- Small half of a two-piece gear in a servo's reduction. It takes torque from a brass wheel fixed to it and drives a hardened steel wheel.
- Datum: underside of the brass wheel's web, which is 1.4 mm thick. The web's hole will be cut to suit this part.
- Driven wheel: 50 teeth, module 0.3, 20°, shifted in by 0.4 module, axis 9.45 mm away, teeth from 1.85 to 3.95 mm. Ratio 50 : 13; backlash 0.06 mm, a quarter of it cut here.
- It runs on a fixed, hardened 1.5 mm pin, greased. Fixed faces stand at −0.05 and 4.4 mm.
- At stall: 65 N on the teeth, 0.14 N m through the joint to the web. Free speed is 800 rpm.
- Needed: 100,000 a year.

65 N on 2.1 mm of face puts about 1,500 MPa on the flanks by Hertz's formula. That calls for hardened steel, so I use 16MnCr5, case-hardened to 58 HRC with a tough core.

The teeth are hobbed from end to end, which leaves the hob free to run out. The first 1.4 mm is turned down to 4.2 mm and keeps the lower part of all 13 teeth. This stub presses into a matching hole in the web, so tooth flanks carry the torque, not friction. The step up to the full 4.65 mm tip diameter seats the wheel.

Thirteen teeth would be undercut, and a shift of 0.4 module, less the backlash infeed, prevents that. It leaves 0.9 mm of steel between the tooth gaps and the bore. The bore is 1.53 mm for a greased running fit. At 4.2 mm long, the pinion has 0.25 mm of end play in all.

CAD program (CadQuery, mm):

```python
"""Pinion 2."""

import math
import cadquery as cq

MESH_3 = (0.3, 13, 50, 0.4, 0.06)
PRESSURE_ANGLE, PINION_SHARE = 20, 0.25  # the pinion's share of the backlash
TOPPING, ROOT_ROUND = 0.15, 0.3  # in modules: what a pinion's tips are shortened by, and the height of the round in a gap


def infeed(module, thinning):
    """In modules: how much deeper the gaps are cut to thin the teeth, which gives the mate's tips more room too."""
    return thinning / (2 * module * math.tan(math.radians(PRESSURE_ANGLE)))


def pinion_of(mesh):
    """Module, teeth, shift as cut, and tip diameter."""
    module, teeth, _, shift, backlash = mesh
    return module, teeth, round(shift - infeed(module, PINION_SHARE * backlash), 3), round(module * (teeth + 2 + 2 * shift - 2 * TOPPING), 2)


PINION_2 = pinion_of(MESH_3)
FAR_PIN_D = 1.5
GEAR_2_BORE = FAR_PIN_D + 0.03
BREAK, TOOTH_CHAMFER = 0.1, 0.15
BELL_WEB = 1.4
PINION_2_L = 4.2
STUB_2_D = 4.2


def flank(gear, tip=None):
    """Radius and half angle of a tooth's involute flank, from its foot to the tip diameter."""
    module, teeth, shift, tip_d = gear
    angle, pitch = math.radians(PRESSURE_ANGLE), module * teeth / 2
    base, top = pitch * math.cos(angle), (tip or tip_d) / 2
    foot = max(base, pitch - module * (1.25 - ROOT_ROUND - shift))
    at_base = (math.pi / 2 + 2 * shift * math.tan(angle)) / teeth + math.tan(angle) - angle
    points = []
    for share in (0, 0.2, 0.5, 1):
        radius = foot + (top - foot) * share
        roll = math.acos(base / radius)
        points.append((radius, math.degrees(at_base - math.tan(roll) + roll)))
    return points


def polar(radius, angle):
    return radius * math.cos(math.radians(angle)), radius * math.sin(math.radians(angle))


def toothed(gear, tip=None):
    """The outline of a spur gear with a tooth on +x."""
    module, teeth, shift, _ = gear
    root, side, step = module * (teeth / 2 - 1.25 + shift), flank(gear, tip), 360 / teeth
    wide, top, heel = side[0][1], side[-1][0], root + ROOT_ROUND * module
    outline = cq.Workplane("XY").moveTo(*polar(heel, -wide))
    for k in range(teeth):
        middle = k * step
        rising = [polar(radius, middle - half) for radius, half in side]
        falling = [polar(radius, middle + half) for radius, half in reversed(side)]
        outline = (
            outline.lineTo(*rising[0])
            .spline(rising[1:], includeCurrent=True)
            .threePointArc(polar(top, middle), falling[0])
            .spline(falling[1:], includeCurrent=True)
            .lineTo(*polar(heel, middle + wide))
            .threePointArc(polar(root, middle + step / 2), polar(heel, middle + step - wide))
        )
    return outline.close()


def pinion_profile(gear, length, stub_d=None, stub_l=0.0):
    """Diameter and height along a pinion's turned blank, from its stub's end."""
    tip, first = gear[3], stub_d or gear[3]
    stub = [(stub_d, stub_l), (tip, stub_l)] if stub_d else []
    return [(first - 2 * TOOTH_CHAMFER, 0), (first, TOOTH_CHAMFER), *stub, (tip, length - TOOTH_CHAMFER), (tip - 2 * TOOTH_CHAMFER, length)]


PINION_2_PROFILE = pinion_profile(PINION_2, PINION_2_L, STUB_2_D, BELL_WEB)
gear = PINION_2
profile = PINION_2_PROFILE
bore = GEAR_2_BORE

length = profile[-1][1]
mouth = bore / 2 + BREAK
blank = (
    cq.Workplane("XZ")
    .polyline([(d / 2, z) for d, z in profile] + [(mouth, length), (bore / 2, length - BREAK), (bore / 2, BREAK), (mouth, 0)])
    .close()
    .revolve(360, (0, 0, 0), (0, 1, 0))
)

result = blank.intersect(toothed(gear, gear[3] + 0.04).extrude(length))
```
